On top of a toy cow's head stands a tuft of black mane, just the thing for a baby to pull. The head is two shells that meet in the plane y 0, and the mane is laid in before they close. Datum: top of the neck; x across, z up; mm.

- Slot in the shells' top seam: 18.2 along x, 2.2 across it.
- Shell wall: 1.6 thick. The head's top is at z 51.6 and falls to about z 47 at x ±12.
- Inside the head, keep above z 45.
- Height limit: z 62.
- 90 N pull in any direction; no glue or screw.
- No sharp points.
- 200,000 a year.

The closing shells can do the fastening. A web 2 mm thick and 18 mm long fills the slot, and under the shell it widens to a foot 4.6 mm thick that can't follow it out. Pulled upward with 90 N, the web sees 90 / (18 × 2) = 2.5 MPa. The foot overlaps the slot by 1.2 mm on each side. A pull to the front or rear also bends the web, and is to be tested.

The foot is 1.4 mm high and follows the head's curve, 0.35 mm below the wall at the seam. The head also falls toward the front and rear, which leaves only about 0.05 to 0.1 mm over the foot's edges. The mane can sink another 0.1 mm before its tufts touch the head, so the shells can close without squeezing it, but the foot must not grow thicker or higher. It ends at z 46.3.

Outside, three overlapping tufts lean to one side and rise to about z 56.5. They are up to 4.4 mm thick and end in blunt tips. Everything is symmetrical about the plane y 0, so the piece is moulded in black ABS in a simple tool that parts down its middle.

The model, in build123d:

```python
"""Mane."""

import math
from bisect import bisect
from functools import cache
from build123d import *

WALL = 1.6
HEAD = ((0, 10, 9.6, 9.6), (2, 15, 13.4, 13), (5, 19.4, 17.8, 16.8), (9, 22.4, 22, 20.2), (14, 23.6, 24.7, 22.4), (18, 23.3, 24.6, 23.2), (22.5, 22.1, 22.1, 23.1),
        (27, 20.7, 19.9, 22.7), (31, 19.9, 19.2, 22.3), (35, 19.1, 18.8, 21.5), (39, 17.7, 17.8, 20), (43, 15.4, 15.9, 17.3), (47, 11.9, 12.5, 13.1), (50, 7.3, 7.5, 7.7), (51.6, 1.8, 1.8, 1.8))  # z, half width, depth in front, depth behind
TUFTS = (  # each section: x and z of its left and right edge, half thickness
    ((-11.4, 47.6, -3.4, 49.4, 2), (-9.6, 50.8, -3.2, 51.2, 1.9), (-7.4, 53, -3.2, 52.6, 1.5), (-5.5, 54.3, -3.4, 53.7, 1), (-4.5, 54.6, -3.9, 54.4, 0.4)),
    ((-5.6, 49.4, 3, 49.4, 2.2), (-3.7, 52.9, 4.3, 51.8, 2.1), (-0.3, 55.4, 5.5, 53.2, 1.7), (3, 56.4, 6.1, 54.7, 1.2), (4.8, 56.4, 5.7, 55.9, 0.4)),
    ((2, 49, 11.2, 46.6, 2), (3.6, 51.3, 10.7, 49.6, 1.9), (5.8, 53, 10.6, 51.3, 1.6), (8.3, 53.7, 10.6, 52.6, 1), (9.6, 53.7, 10.2, 53.4, 0.4)))
MANE_W, MANE_WEB, MANE_FOOT, MANE_FOOT_T, MANE_BASE, MANE_PLAY = 18, 2, 4.6, 1.4, 46.3, 0.1


@cache
def contour(rows, column, inset):
    """Points (size, z) close together on the curve through one column of the rows, moved inward by inset."""
    curve = Edge.make_spline([(row[column], row[0]) for row in rows])
    spots = [(curve @ (k / 300), curve % (k / 300)) for k in range(301)]
    return [(p.X - inset * t.Y, p.Y + inset * t.X) for p, t in spots]


def size_at(points, z):
    k = min(max(bisect([p[1] for p in points], z), 1), len(points) - 1)
    (a, za), (b, zb) = points[k - 1], points[k]
    return a + (b - a) * (z - za) / (zb - za)


@cache
def levels(rows, inset, count=30):
    """The rows at even steps along the seam, moved inward by inset."""
    curves = [contour(rows, column, inset) for column in (1, 2, 3)]
    low, high = max(rows[0][0] + inset, *(c[0][1] for c in curves)), min(rows[-1][0] - inset, *(c[-1][1] for c in curves))
    heights = [z for _, z in curves[0] if low < z < high]
    heights = [low, *(heights[round(k * (len(heights) - 1) / count)] for k in range(1, count)), high]
    return [(z, *(size_at(c, z) for c in curves)) for z in heights]


def seam_outline(rows, inset):
    """The skin's outline in the seam."""
    right = [(half, z) for z, half, _, _ in levels(rows, inset)]
    left = [(-half, z) for half, z in right]
    with BuildSketch() as outline:
        with BuildLine():
            Spline(right)
            Line(right[-1], left[-1])
            Spline(left)
            Line(left[0], right[0])
        make_face()
    return outline.sketch


def oval(middle, along, beside):
    """A closed oval from its middle and its two half axes."""
    turns = [k * math.pi / 8 for k in range(17)]
    return Wire([Edge.make_spline([middle + along * math.sin(t) + beside * math.cos(t) for t in turns[:-1]], periodic=True, parameters=turns)])


def tuft(sections):
    return Solid.make_loft([oval(Vector(x0 + x1, 0, z0 + z1) / 2, Vector(x1 - x0, 0, z1 - z0) / 2, Vector(0, half, 0)) for x0, z0, x1, z1, half in sections])


under = WALL + 0.35
with BuildPart() as mane:
    add([tuft(sections) for sections in TUFTS])
    with BuildSketch(Plane.XZ):
        add(seam_outline(HEAD, -MANE_PLAY))
    extrude(amount=MANE_FOOT, both=True, mode=Mode.SUBTRACT)
    for inset, thick in ((-0.4, MANE_WEB), (under, MANE_FOOT)):  # web and foot
        with BuildSketch(Plane.XZ):
            add(seam_outline(HEAD, inset))
            add(seam_outline(HEAD, under + MANE_FOOT_T), mode=Mode.SUBTRACT)
            with Locations((0, MANE_BASE)):
                Rectangle(MANE_W, 16, align=(Align.CENTER, Align.MIN), mode=Mode.INTERSECT)
        extrude(amount=thick / 2, both=True)

result = mane.part
```
